Two people carry a 38 kg battery module by grips in its end covers. If one lets go, the other grip holds it all.

Design the grip for these conditions:
- load 375 N upward, anywhere along the grip;
- seat in the cover: 171 x 23 mm at the face, 12 mm deep, corner radius 5.5, walls with 2° of draft, 1 mm radius round the floor;
- behind the seat's middle lies a hand pocket 124 mm wide, reaching 23 mm deeper than the seat and open below it;
- M5 threads in the seat's floor, on its centre line, 74 mm each side of the middle;
- nothing may stand out of the cover's face;
- garage or sheltered outdoors, -5 to +45 °C, comfortable in a bare or gloved hand;
- 400,000 a year.

The grip is a beam across the hand pocket, held at two screws 148 mm apart. With 375 N at mid-span and ends taken as free to turn, the moment is 375 x 148 / 4 = 13.9 N·m.

I mould it in PA6 with 30% glass: stiff, weatherproof and warmer to the hand than metal. The bar is 168 x 20 x 12 mm, which fills the seat's depth and leaves 1.2 mm all round where it is widest, 1.5 mm above the seat's floor, and 1.7 mm at the face. Six pockets from behind leave a top, a bottom and a front wall of 3 mm, with thinner ribs between the pockets. The cored section has a modulus of about 550 mm³, which gives 25 MPa. Creep and cold impact are still to be tested.

Front edges are rounded by 2.5 mm for the hand. The fingers close round the back, where sharp edges would cut into a bare hand under load, so the bar's outer back edge has a radius of 1.5 mm and the pockets' mouths one of 0.5 mm. Between these radii the 3 mm walls keep a flat of 1 mm, and the ribs one of 0.4 mm. The screw heads sink into square wells and clamp 4 mm of material, which keeps them below the face. All walls have 1° of draft, and the mould needs no slides: it parts at the bar's widest outline, where the back edge's radius begins.

CAD program (build123d, mm):

```python
"""Handle. A grip bar across the top of the hand pocket, cored from behind."""

from build123d import *

SIDES = (-1, 1)
DOWN = (0, 0, -1)
RIGHT = (1, 0, 0)
CLEAR = {3: 3.4, 4: 4.5, 5: 5.5, 6: 6.6, 8: 9, 10: 11}  # clearance holes, ISO 273
WIDTH = 585
MOULD_R = 0.6
HANDLE_L = 168
HANDLE_H = 20
HANDLE_T = 12
HANDLE_SCREW_X = 74
HANDLE_SEAT = 4


def under(z):
    """The plane at height z that looks down; x is kept, y is turned round."""
    return Plane((0, 0, z), x_dir=RIGHT, z_dir=DOWN)


def rounds(d, *spots):
    with BuildSketch(mode=Mode.PRIVATE) as sketch:
        with Locations(*spots or [(0, 0)]):
            Circle(d / 2)
    return sketch.sketch


def pads(w, h, r, *spots):
    with BuildSketch(mode=Mode.PRIVATE) as sketch:
        with Locations(*spots or [(0, 0)]):
            RectangleRounded(w, h, r) if r else Rectangle(w, h)
    return sketch.sketch


def boss(plane, sketch, height, draft=0, tip=0, mode=Mode.ADD):
    """Extrudes the sketch from the plane, narrowing by the draft angle, with a radius round its tip."""
    with BuildPart(mode=Mode.PRIVATE) as feature:
        extrude(sketch, amount=height, taper=draft)
        if tip:
            fillet(feature.edges().group_by(Axis.Z, tol_digits=3)[-1], tip)
    add(plane.location * feature.part, mode=mode)


def pocket(plane, sketch, depth, draft=0, tip=0):
    boss(plane, sketch, depth, draft, tip, Mode.SUBTRACT)


def across(plane, sketch, width, mode=Mode.ADD):
    """Extrudes the sketch evenly to both sides of the plane."""
    boss(plane.offset(-width / 2), sketch, width, mode=mode)


def pierce(plane, sketch):
    across(plane, sketch, 2 * WIDTH, Mode.SUBTRACT)


screws = [(x * HANDLE_SCREW_X, 0) for x in SIDES]
with BuildPart() as handle:
    boss(Plane.XY, pads(HANDLE_L, HANDLE_H, 4), HANDLE_T, 1, 2.5)
    fillet(handle.faces().sort_by(Axis.Z)[0].edges(), 1.5)  # the fingers close round the back
    pocket(Plane.XY, pads(20.6, HANDLE_H - 6, 1.5, *[(22 * (k - 2.5), 0) for k in range(6)]), HANDLE_T - 3, 1, MOULD_R)
    fillet([edge for mouth in handle.faces().sort_by(Axis.Z)[0].inner_wires() for edge in mouth.edges()], 0.5)
    pocket(under(HANDLE_T), pads(13.5, 13.5, 2, *screws), HANDLE_T - HANDLE_SEAT, 1)
    pierce(Plane.XY, rounds(CLEAR[5], *screws))

result = handle.part
```
